The base carries a bending robot's turning column. Datum: column axis at floor level, x forward, z up, mm.
- Floor: eight M20 anchors at (±260, ±190) and (±190, ±260).
- Column reducer: 350 pilot standing on z = 135; twelve M16 from below on a 300 circle, first at 15°; dowel 10 at (−150, 0).
- Cable sleeve: 70 diameter on the axis; its flange bears upward at z = 105, four M6 on 92.
- Connector plate: 339 × 118 at x = −395, centre z = 69; eight M5 near its edge.
- Swinging stop: 16 shoulder screw at (−368, 0), seated at z = 117. The stop's underside is at z = 131. It needs padded abutments at ±28°.
- Turning parts: above z = 144 to radius 195, above 154 to radius 275, above 176 to radius 380. A pin sweeps radius 285 to 315 above z = 136.
- Load: 17 kN m tilt, 7.8 kN m twist.
- Lifting: the robot weighs 740 kg and is lifted by four M12 swivel hoist rings of 1 t each, or by fork brackets, with holes at (±256, ±218) and (±218, ±256). The arm is first folded so that the centre of mass is within 100 mm of the column axis.
- Also: 20 mm floor dowels at (−228, −228) and (228, 228); a floor plate under z = 10, eight M5 on 566, first at 22.5°; an M6 earth screw under the deck; an M10 × 1 drain for the reducer's old grease, which comes out at radius 110, at 60°; a 24 × 14 zero mark at 197°.
- 300 a year.

A broad foot, a stiff deck and a cable room in one piece suit a sand casting. Ductile iron gives stiffness and takes the stop's blows.

A cone with a 17 mm wall at its foot leads the tilt from deck to floor. With the tilt toward it, an anchor sees 17 × 10⁶ × 322 / 414,800 = 13.2 kN. Only four pads touch the floor, one under each pair of anchors, so only they are milled under the foot. They are 34 mm high, with 40 mm spot faces for the washers.

The hoist rings lack a proper seat as drawn. A ring must bear on a flat face all round, but its hole is 28.3 mm from an anchor's, so the anchor's spot face, 1.5 mm deep, comes within 28.3 − 20 = 8.3 mm of the ring's axis. The hoist holes need 38 mm spot faces at the same level, z = 32.5, and rings with a base no wider than that.

The deck is 30 mm thick, from z = 105 to 135, and the reducer sits in a 6 mm deep recess. The connector box is cast on at the rear and opens into the hollow cone, so cables can lie in a loose turn under the deck. Two ribbed lugs on its roof stop the swinging piece, and the roof is thicker beneath them. A hole through the rim drains water from the gutter round the deck. All fits are milled from above, below and the rear.

The model, in FreeCAD:

```python
"""Base."""

import FreeCAD as App
import Part
from FreeCAD import Vector
from math import cos, radians, sin, tan

STOCK, DRAFT, LONG_DRAFT = 3, 2, 1.2
PITCH = {3: 0.5, 4: 0.7, 5: 0.8, 6: 1, 8: 1.25, 10: 1.5, 12: 1.75, 16: 2}
CLEAR = {3: 3.4, 4: 4.5, 5: 5.5, 6: 6.6, 8: 9, 10: 11, 12: 13.5, 16: 17.5}
FINE_PITCH = 1  # M10 x 1, on the plug of the grease drain
PIN_PRESS = 0.03
GROOVE_W = 4
GROOVE_H = 2.5


def polar(r, angle):
    return r * cos(radians(angle)), r * sin(radians(angle))


def ring(d, count, start=0):
    return [polar(d / 2, start + 360 * k / count) for k in range(count)]


def corners(u, v):
    return [(u, v), (-u, v), (-u, -v), (u, -v)]


FOOT_D, FOOT_W, FOOT_LOW, FOOT_TOP, PAD_TOP, PAD_ANGLE = 744, 640, 10, 29, 34, 14
FOOT_FRONT, FOOT_NOTCH_Y, FOOT_NOTCH_D = 308, 158, 28
ANCHORS, ANCHOR_SEAT_D = corners(260, 190) + corners(190, 260), 40  # M20, with washers of 37
HOIST_HOLES = corners(256, 218) + corners(218, 256)
FOOT_DOWELS = [(-228, -228), (228, 228)]
CONE_R, CONE_Z, CONE_TOP_R, CONE_TOP_Z, CONE_WALL = 287, 52, 232, 150, 17
DECK_LOW, DECK_TOP, DECK_R, ROOF_Z = 105, 141, 186, 116
FLOOR_SCREWS = ring(566, 8, 22.5)
BOX_X, BOX_HALF, BOX_NECK, BOX_TOP, BOX_WALL = -395, 171, 140, 128, 14
BOX_MID = (FOOT_LOW + BOX_TOP) / 2
BOX_SCREWS = corners(161, 50) + [(60, 52), (60, -52), (-30, 52), (-30, -52)]
DOG_X = -368
DOG_W = 30
DOG_LOW = 131
DOG_SWING = 28
DOG_PIVOT_D = 16
DOG_PIVOT_SEAT = 117
DOG_BOSS_D = 28
DOG_PAD = (32, 24, 10)
LUG_GAP, LUG_T, LUG_L, LUG_H = DOG_W / 2 + DOG_PAD[2], 12, 66, 32
MARK_W = 24
MARK_H = 14
J1_MARK_ANGLE = 197
EARTH_ANGLE = 140
J1_FACE = 135
J1_CARRIER_D = 350
J1_CARRIER_SCREWS = ring(300, 12, 15)
J1_DOWEL, J1_DRAIN_R, J1_DRAIN_ANGLE = [polar(150, 180)], 117, 60
J1_SLEEVE_D = 70
J1_SLEEVE_SCREWS = ring(92, 4, 45)


def plane(origin, x_dir, z_dir):
    return App.Placement(origin, App.Rotation(x_dir, z_dir.cross(x_dir), z_dir, "ZXY"))


def up(z, x=0, y=0, turn=0):
    return App.Placement(Vector(x, y, z), App.Rotation(Vector(0, 0, 1), turn))


def down(z, x=0, y=0):
    return plane(Vector(x, y, z), Vector(1, 0, 0), Vector(0, 0, -1))


def back(x, y=0, z=0):
    return plane(Vector(x, y, z), Vector(0, 1, 0), Vector(-1, 0, 0))


def radial(angle, r, h=0):
    """The plane that faces outward at radius r and height h."""
    way = Vector(*polar(1, angle), 0)
    return plane(way * r + Vector(0, 0, h), Vector(0, 0, 1).cross(way), way)


def outline(points, inset=0):
    """A wire with corners (u, v), or (u, v, radius) where they are rounded, moved inward by inset."""
    if sum(a[0] * b[1] - a[1] * b[0] for a, b in zip(points, points[1:] + points[:1])) < 0:
        points = points[::-1]
    spots, runs = [Vector(p[0], p[1], 0) for p in points], []
    for k, p in enumerate(points):
        here = spots[k]
        if len(p) < 3 and not inset:
            runs.append((here, None, here))
            continue
        a, b = (spots[k - 1] - here).normalize(), (spots[(k + 1) % len(spots)] - here).normalize()
        half = a.getAngle(b) / 2
        middle = (a + b).normalize()
        side = 1 if b.cross(a).z > 0 else -1  # -1 at a hollow corner
        here = here + middle * (side * inset / sin(half))
        if len(p) < 3:
            runs.append((here, None, here))
            continue
        r = p[2] - side * inset
        runs.append((here + a * (r / tan(half)), here + middle * (r / sin(half) - r), here + b * (r / tan(half))))
    edges = []
    for (start, middle, end), following in zip(runs, runs[1:] + runs[:1]):
        if middle is not None:
            edges.append(Part.Arc(start, middle, end).toShape())
        if (following[0] - end).Length > 1e-6:
            edges.append(Part.LineSegment(end, following[0]).toShape())
    return Part.Wire(edges)


def oblong(w, h, r, u=0, v=0):
    return [(u + a, v + b, r) if r else (u + a, v + b) for a, b in corners(w / 2, h / 2)]


def pad(at, points, amount, taper=0):
    if taper:
        top = outline(points, abs(amount) * tan(radians(taper))).translated(Vector(0, 0, amount))
        solid = Part.makeLoft([outline(points), top], True, True)
    else:
        solid = Part.Face(outline(points)).extrude(Vector(0, 0, amount))
    return solid.transformed(at.toMatrix())


def turned(points):
    """Revolves the section (radius, height) about Z."""
    section = Part.Face(outline(points)).rotated(Vector(0, 0, 0), Vector(1, 0, 0), 90)
    return section.revolve(Vector(0, 0, 0), Vector(0, 0, 1), 360)


def blend(shape, radius, place):
    """Rounds the edge that passes nearest to the place."""
    spot = Part.Vertex(place)
    return shape.makeFillet(radius, [min(shape.Edges, key=lambda e: e.distToShape(spot)[0])])


def cut_all(shape, at, spots, points):
    tool = turned(points)
    return shape.cut([tool.transformed((at * up(0, *spot)).toMatrix()) for spot in spots])


def level(shape, at, w, h, above=STOCK + 4):
    """A flat face, w by h."""
    return shape.cut(pad(at, oblong(w, h, 0), above))


def bore(shape, at, d, depth, above=STOCK + 1, lead=0):
    """A round seat with a flat floor; lead is its chamfer."""
    mouth = [(d / 2, -lead), (d / 2 + lead, 0), (d / 2, 0)] if lead else []
    return cut_all(shape, at, [(0, 0)], [(0, -depth), (d / 2, -depth), *mouth, (d / 2, above), (0, above)])


def point(d, jig):
    return d / 2 / tan(radians(59 if jig else 70))


def drill(shape, at, spots, d, depth, above=0.5, jig=False, ream=False):
    rough = round((d - 0.2) * 20) / 20 if ream else d
    low = [(0, -depth - 2 - point(rough, jig)), (rough / 2, -depth - 2), (rough / 2, -depth)] if ream else [(0, -depth - point(d, jig))]
    return cut_all(shape, at, spots, [*low, (d / 2, -depth), (d / 2, above), (0, above)])


def counterbore(shape, at, spots, d, depth, above=STOCK):
    return cut_all(shape, at, spots, [(0, -depth), (d / 2, -depth), (d / 2, above), (0, above)])


def tap(shape, at, spots, d, depth, above=0.5, jig=False, fine=False):
    pitch = FINE_PITCH if fine else PITCH[d]
    core, deep = round((d - pitch) * 10 + 0.01) / 10, depth + 2 * pitch
    return cut_all(shape, at, spots, [(0, -deep - point(core, jig)), (core / 2, -deep), (core / 2, -depth), (d / 2, -depth), (d / 2, above), (0, above)])


def box_plan(inset, rear):
    half = [(rear, BOX_HALF - inset), (-322 - inset / 2, BOX_HALF - inset, 40), (-283 - inset / 2, BOX_NECK - inset, 40), (-150, BOX_NECK - inset)]
    return half + [(p[0], -p[1], *p[2:]) for p in half[::-1]]


BASE_MARK = up(BOX_TOP + 15, *polar(245, J1_MARK_ANGLE), J1_MARK_ANGLE - 90)
J1_DRAIN = plane(Vector(*polar(252, J1_DRAIN_ANGLE), 124), Vector(*polar(1, J1_DRAIN_ANGLE + 90), 0), Vector(*polar(1, J1_DRAIN_ANGLE), tan(radians(DRAFT))))
EARTH_SEAT = down(DECK_LOW, *polar(70, EARTH_ANGLE))


def base_skin():
    body = pad(up(FOOT_LOW), box_plan(0, BOX_X - 10), BOX_TOP - FOOT_LOW, LONG_DRAFT)
    body = body.cut(pad(back(BOX_X - STOCK), oblong(400, 400, 0), 20))
    body = body.makeFillet(6, [e for e in body.Edges if e.CenterOfMass.z > BOX_TOP - 0.01 and abs(e.CenterOfMass.y) > 1])
    body = body.fuse(turned([(0, FOOT_LOW), (CONE_R + 1, FOOT_LOW), (CONE_R, CONE_Z, 14), (CONE_TOP_R, CONE_TOP_Z, 4), (CONE_TOP_R - 14, CONE_TOP_Z, 4), (CONE_TOP_R - 18, J1_FACE - 1, 5),
                             (DECK_R + 2, J1_FACE - 1, 4), (DECK_R, DECK_TOP + STOCK), (J1_CARRIER_D / 2 - STOCK, DECK_TOP + STOCK), (J1_CARRIER_D / 2 - STOCK - 1, J1_FACE + STOCK), (0, J1_FACE + STOCK)]))
    body = blend(body.removeSplitter(), 8, Vector(-244, 0, BOX_TOP))

    foot = pad(up(FOOT_LOW), oblong(FOOT_W / 2 + FOOT_FRONT, FOOT_W, 0, (FOOT_FRONT - FOOT_W / 2) / 2), FOOT_TOP - FOOT_LOW, DRAFT)
    foot = foot.makeFillet(4, [e for e in foot.Edges if e.CenterOfMass.z > FOOT_TOP - 0.01])
    foot = foot.common(turned([(0, 0), (FOOT_D / 2 - 2, 0), (FOOT_D / 2 - 4, FOOT_TOP + 1), (0, FOOT_TOP + 1)]))
    foot = cut_all(foot, up(FOOT_LOW, FOOT_FRONT + 2), [(0, FOOT_NOTCH_Y), (0, -FOOT_NOTCH_Y)], [(0, 0), (FOOT_NOTCH_D / 2, 0), (FOOT_NOTCH_D / 2 + 1, 25), (0, 25)])

    # each foot pad is a sector of a ring, drafted both ways from FOOT_LOW
    inner, outer = CONE_R - 12, FOOT_D / 2
    rise, drop = PAD_TOP - FOOT_LOW, FOOT_LOW + STOCK
    rise_in, drop_in = rise * tan(radians(DRAFT)), drop * tan(radians(DRAFT))
    plan = [(0, 0), polar(FOOT_D, -PAD_ANGLE), polar(FOOT_D, PAD_ANGLE)]
    wedge = pad(up(FOOT_LOW, turn=45), plan, rise, DRAFT).fuse(pad(up(FOOT_LOW, turn=45), plan, -drop, DRAFT))
    sector = turned([(inner + drop_in, -STOCK), (outer - drop_in, -STOCK), (outer, FOOT_LOW),
                     (outer - rise_in, PAD_TOP), (inner + rise_in, PAD_TOP), (inner, FOOT_LOW)]).common(wedge)
    sector = blend(sector, 3, Vector(*polar(FOOT_D / 2, 45), PAD_TOP))
    pads = [sector.rotated(Vector(0, 0, 0), Vector(0, 0, 1), 90 * k) for k in range(4)]

    parts = pads + [body]
    parts.append(turned([(CONE_R - 8, FOOT_LOW + 5), (CONE_R + 12, FOOT_LOW + 5), (CONE_R + 11, FOOT_TOP + 1), (CONE_R + 1.5, FOOT_TOP + 2, 7), (CONE_R - 1, FOOT_TOP + 14), (CONE_R - 8, FOOT_TOP + 14)]))
    parts.append(Part.makeCone((DOG_W + 8) / 2, (DOG_W + 8) / 2 - 7 * tan(radians(8)), 7, Vector(DOG_X, 0, BOX_TOP - 2)))
    parts.append(pad(BASE_MARK * up(-20), oblong(MARK_W + 14, MARK_H + 10, 4), 20, 8))
    parts.append(pad(up(J1_DRAIN.Base.z - 20, turn=J1_DRAIN_ANGLE), oblong(30, 30, 5, 237 + 20 * tan(radians(DRAFT))), 31, DRAFT))  # drain boss
    for side in (1, -1):
        lug = up(BOX_TOP - 1, DOG_X, turn=side * DOG_SWING)
        parts.append(pad(lug, oblong(LUG_L, LUG_T + 2, 3, LUG_L / 2 + 4, side * (LUG_GAP + LUG_T / 2 + 0.3)), LUG_H + 1, DRAFT))
        for along in (11, LUG_L - 3):
            low = outline(oblong(13, 46, 3, along, side * (LUG_GAP + 28)))
            high = outline(oblong(9, 14, 3, along, side * (LUG_GAP + 14))).translated(Vector(0, 0, LUG_H - 2))
            parts.append(Part.makeLoft([low, high], True, True).transformed(lug.toMatrix()))
    skin = foot
    for part in parts:
        skin = skin.fuse(part)
    return skin.removeSplitter()


def base_room():
    room = turned([(0, -20), (CONE_R - CONE_WALL, -20), (CONE_R - CONE_WALL, CONE_Z - 4, 12), (CONE_TOP_R - 4, ROOF_Z, 12), (DECK_R + 4, ROOF_Z, 6),
                   (DECK_R - 20, DECK_LOW - STOCK, 6), (J1_SLEEVE_D / 2 - STOCK, DECK_LOW - STOCK), (J1_SLEEVE_D / 2 - STOCK, J1_FACE + 20), (0, J1_FACE + 20)])
    room = room.fuse(pad(up(FOOT_LOW + BOX_WALL + 1), box_plan(BOX_WALL + 5, BOX_X - 30), BOX_TOP - FOOT_LOW - 2 * BOX_WALL - 2))
    room = room.cut(Part.makeCylinder(DOG_BOSS_D / 2, 33, Vector(DOG_X, 0, BOX_TOP - 33)))
    room = room.cut(pad(up(BOX_TOP - BOX_WALL, DOG_X + 30), oblong(90, 210, 20), -7, 30))  # the roof is thicker under the stop lugs
    room = room.cut(pad(up(ROOF_Z + 2, turn=J1_DRAIN_ANGLE), oblong(100, 26, 5, 205), -11, 10))  # rib round the drain
    return room


BOX_FACE = back(BOX_X, 0, BOX_MID)

base = base_skin().cut(base_room())
base = tap(base, up(PAD_TOP), HOIST_HOLES, 12, PAD_TOP + STOCK + 4, jig=True)
for x, y in corners(228, 228):
    base = level(base, down(0, x, y), 200, 200)
base = bore(base, down(DECK_LOW), 2 * DECK_R - 36, 0)
base = bore(base, down(DECK_LOW), J1_SLEEVE_D + 2 * GROOVE_W, GROOVE_H, above=0.5)
base = bore(base, down(DECK_LOW + GROOVE_H), J1_SLEEVE_D, J1_FACE - DECK_LOW + 1.5, above=0.5, lead=0.3)
base = tap(base, EARTH_SEAT, [(0, 0)], 6, 14)
base = tap(base, down(DECK_LOW), J1_SLEEVE_SCREWS, 6, 14)
base = bore(base, up(DECK_TOP), 2 * DECK_R + 4, 0)
base = bore(base, up(DECK_TOP), J1_CARRIER_D, DECK_TOP - J1_FACE, above=0.5, lead=1)
base = drill(base, up(J1_FACE), J1_CARRIER_SCREWS, CLEAR[16], J1_FACE - DECK_LOW + 1)
base = drill(base, up(J1_FACE), J1_DOWEL, 10 - PIN_PRESS, 14, ream=True)
base = drill(base, up(J1_FACE), [polar(J1_DRAIN_R, J1_DRAIN_ANGLE)], 22, 19)  # old grease leaves under the reducer, through the drain
base = counterbore(base, up(PAD_TOP), ANCHORS, ANCHOR_SEAT_D, 1.5)
base = drill(base, down(0), ANCHORS, 22, PAD_TOP + 1)
base = drill(base, down(0), [(x, -y) for x, y in FOOT_DOWELS], 20, PAD_TOP + 1, ream=True)
base = bore(base, up(DOG_LOW, DOG_X), DOG_W + 12, 0)
base = counterbore(base, up(DOG_LOW, DOG_X), [(0, 0)], DOG_PIVOT_D, DOG_LOW - DOG_PIVOT_SEAT, above=0.5)
base = tap(base, up(DOG_LOW, DOG_X), [(0, 0)], 12, 40)
base = level(base, BOX_FACE, 2 * BOX_HALF + 10, BOX_TOP + 10)
base = tap(base, BOX_FACE, BOX_SCREWS, 5, 12, jig=True)
base = tap(base, down(FOOT_LOW), FLOOR_SCREWS, 5, 10, jig=True)
base = drill(base, J1_DRAIN, [(0, 0)], 9, 125, jig=True)
base = tap(base, J1_DRAIN, [(0, 0)], 10, 11, jig=True, fine=True)
base = drill(base, radial(270, CONE_TOP_R + 7, J1_FACE + 4.5), [(0, 0)], 9, 26, above=4, jig=True)  # water leaves the gutter here

result = base.removeSplitter()
Part.show(result)
```
